Please design the seat that carries the slewing bearing of a 5 t tracked demolition robot. It sits on a welded steel tube, 580 mm outside with a 10 mm wall, which we trim to suit you.

Datum: the slew axis and the floor. The bearing's fixed inner ring, 596 outside, rests 399.5 above the floor and takes 24 M16 bolts on a 536 circle, the first 7.5° from straight ahead. The outer ring turns outside it, 10 above the seat. The slew pinion stands 192 behind the axis. Its 62 mm retaining plate and bolt head hang up to 9 below the seat.

Track shoes run past on both sides. Their inner edges are 300 from the centre line, can wander 3 inward, and rise to 385 above the floor.

Loads: 35 kN down, 17 kN m of overturning and 8.9 kN m of slewing torque. Mud and water reach it. We build 40 a year.

The bearing needs a flat, stiff seat, and welding will warp whatever I put on the tube. So this is a ring cut from 25 mm S355 plate, drilled and tapped through a jig after welding, then ground to 24.5.

The outside follows the inner ring at 596. A full circle would reach 298 from the centre line, and the shoes can come in to 297, so two flats at 293 leave 4 mm.

The bore is 484. The pinion's retaining plate reaches 192 + 31 = 223 from the axis, which leaves 19 mm.

Overturning adds 4 × 17 / (24 × 0.536) = 5.3 kN to the most loaded bolt, which is little for an M16. The 24.5 mm gives each thread about one and a half diameters. The tapped holes end 4 mm inside the tube's wall, so bolts and weld stay apart.

The model, in OpenSCAD:

```openscad
// Pedestal flange. Two flats keep it clear of the shoes, wherever the chains float.
// z = 0 is its underside, 375 above the floor, on the slew axis; x points straight ahead.

$fn = 360;

function polar(r, angle) = [r * cos(angle), r * sin(angle)];

function ring_of(count, diameter, start = 0) =
    [for (k = [0 : count - 1]) polar(diameter / 2, start + 360 * k / count)];

TRACK_Y = 450;
SHOE_WIDTH = 300;
CHAIN_FLOAT = 3;  // a side, on the sprocket and on the flanges of idler and rollers
FLANGE_T = 25;
SEAT_STOCK = 0.5;
RACE_D = 596;
INNER_BOLTS = ring_of(24, 536, 7.5);

t = FLANGE_T - SEAT_STOCK;

linear_extrude(height = t)
    difference() {
        intersection() {
            circle(d = RACE_D);
            square([2 * RACE_D, 2 * (TRACK_Y - SHOE_WIDTH / 2 - CHAIN_FLOAT - 4)], center = true);
        }
        circle(d = 484);
        for (spot = INNER_BOLTS)
            translate(spot)
                circle(d = 16, $fn = 96);
    }
```
